Three stations on a flat machine deck have holes that lead down to motors and bearings. Design a barrier that stands on the deck round each group of holes and stops spilt liquid from running in.

Take the station's axis as datum. The outermost hole edge lies at a radius of 25.2 mm. At one station a turning dish of 46 mm diameter runs inside the barrier, from 2 mm above the deck. At the same station a housing stands over it, with a round recess 57 mm wide and 5.5 mm high. One design should serve all three places.

The liquid is sulphuric acid digestion reagent, at most 15 mL from one broken tube, on an open deck that drains. There is no mechanical load beyond wiping. We need 300 a year.

The barrier can be a plain ring, so I turn it from 316 stainless pipe of 60.3 x 5.54 mm, part it off and tumble off the burrs. 316 stands brief contact with the acid until the deck is wiped. Sawing it from tube would be simpler, but 56 x 2 mm is not a stock size. Tube of 54 x 2 mm has a bore of 50 mm, which would overlap the outermost hole edge by 0.2 mm, and tube of 57 mm would leave no play in the housing's recess. The pipe's bore is 49.2 mm, so there is metal to turn away inside and out.

The bore is 52 mm. It clears the outermost hole edge by 0.8 mm and the turning dish by 3 mm all round. The outside is 56 mm, which leaves 0.5 mm to the housing's recess. The 2 mm wall between them gives a flat foot for a bed of sealant.

The ring is 5 mm high, 0.5 mm under the recess's roof. That height is ample: 15 mL standing 5 mm deep would cover only 30 cm², and on an open deck it spreads much thinner.

The model, in CadQuery:

```python
"""Spill collar."""

import cadquery as cq

COLLAR_D, COLLAR_WALL, COLLAR_H = 56, 2, 5  # keeps spills from all the holes of mixer, shaker and reader

bore = COLLAR_D - 2 * COLLAR_WALL

result = cq.Workplane("XY").circle(COLLAR_D / 2).circle(bore / 2).extrude(COLLAR_H)
```
